- This is the upright rim of a removable lid on a machine's drive head; a flat 1.5 mm sheet is welded on top of it.
- It slips over a painted sheet cover, 328 mm wide and 226 mm deep outside, with corner radius 18.
- The cover has M4 rivet nuts in both 226 mm sides, 56 and 176 mm behind its front face and 8 mm below its top edge. Their heads stand 0.5 mm proud.
- Cables inside rise 20 mm above the cover's top edge.
- The lid must come off by hand, and must not rattle once screwed down.
- Loads are handling only. Indoors, with dust.
- Quantity: 50 a year.

A lid rim at 50 a year does not justify a drawing die, so it is a strip of 1.5 mm DC01, laser-cut with its holes and bent round to one welded seam. The seam lies in the middle of the back, away from the screws and out of sight from the front.

The inside is 0.8 mm clear of the cover on every side, measured between the bare sheets. At the screws the rivet nuts' heads take up 0.5 mm of that, and two powder coats of some 0.07 mm each take up 0.14 mm. With a gap of 0.6 mm the lid would be about 0.04 mm a side too tight and would scrape over the heads; 0.8 mm leaves some 0.16 mm. The lid so slips over them by hand, and tightening moves the sheet only that far and the lid sits firm. The inside corner radius is 18.8 mm, which keeps the same gap round the corners.

The sheet on top ends flush with the outside of the band. Its designer is asked to make it 332.6 by 230.6 mm with corner radius 20.3 mm, which is 0.2 mm a side more than a gap of 0.6 mm would need.

The band is 40.5 mm high. It overlaps the cover by 16 mm, with the 4.5 mm screw holes in the middle of the overlap. The remaining 24.5 mm clears the cables.

The model, in build123d:

```python
"""Lid band, the right way up. The origin is at the foot of the cover, midway across it and 126 mm behind its front face, which looks to -y; the cover's top edge is at z = 229."""

from build123d import *

SIDES = (-1, 1)
CLEARANCE = {3: 3.4, 4: 4.5, 5: 5.5, 6: 6.6, 8: 9, 10: 11, 12: 13.5}
slip_gap = 0.8  # a side, between the bare sheets; it holds two coats of paint and the rivet nuts' heads
head_w = 328
head_front = -126
head_back = 100
head_h = 255
head_r = 18
lid_h = 42
lid_t = 1.5
lid_lap = 16
X, Y, Z = Vector(1, 0, 0), Vector(0, 1, 0), Vector(0, 0, 1)
DOWN = (Align.CENTER, Align.CENTER, Align.MAX)
CUT = Mode.SUBTRACT


def at(spot, way=Z):
    """A place whose z points along way."""
    return Location(Plane(spot, x_dir=Y if abs(way.X) > 0.9 else X, z_dir=way))


def plan(z):
    return Plane.XY.offset(z)


lid_screws = [at((s * (head_w / 2 + slip_gap + lid_t), y, head_h - lid_h + lid_lap / 2), s * X) for s in SIDES for y in (-70, 50)]


def bore(places, d, depth):
    with Locations(*places):
        Cylinder(d / 2, depth, align=DOWN, mode=CUT)


def clear(places, m, depth):
    bore(places, CLEARANCE[m], depth)


def outline(corners):
    """A face through corners (u, v) or (u, v, radius)."""
    with BuildSketch() as sketch:
        Polygon(*(c[:2] for c in corners), align=None)
        for u, v, r in (c for c in corners if len(c) == 3 and c[2]):
            fillet(sketch.vertices().sort_by_distance((u, v, 0))[0], r)
    return sketch.sketch


def bent(path, t, r):
    """The section of a sheet that lies to the left of path, bent to the inside radius r."""
    spots = [Vector(*p) for p in path]
    ways = [(b - a).normalized() for a, b in zip(spots, spots[1:])]
    near, far = [], []
    for spot, a, b in zip(spots, ways[:1] + ways, ways + ways[-1:]):
        other, turn = spot + Z.cross(a + b) * (t / (1 + a.dot(b))), a.cross(b).Z
        radii = (0, 0) if abs(turn) < 1e-9 else (r + t, r) if turn > 0 else (r, r + t)
        near.append((spot.X, spot.Y, radii[0]))
        far.append((other.X, other.Y, radii[1]))
    return outline(near + far[::-1])


def band(inset, t):
    """A closed shell round the head, with its seam at the back."""
    x, y0, y1 = head_w / 2 - inset, head_front + inset, head_back - inset
    return bent([(-0.1, y1), (-x, y1), (-x, y0), (x, y0), (x, y1), (0.1, y1)], t, head_r - inset - t)


with BuildPart() as p:
    extrude(plan(head_h - lid_h) * band(-lid_t - slip_gap, lid_t), lid_h - lid_t, dir=Z)
    clear(lid_screws, 4, lid_t)

result = p.part
```
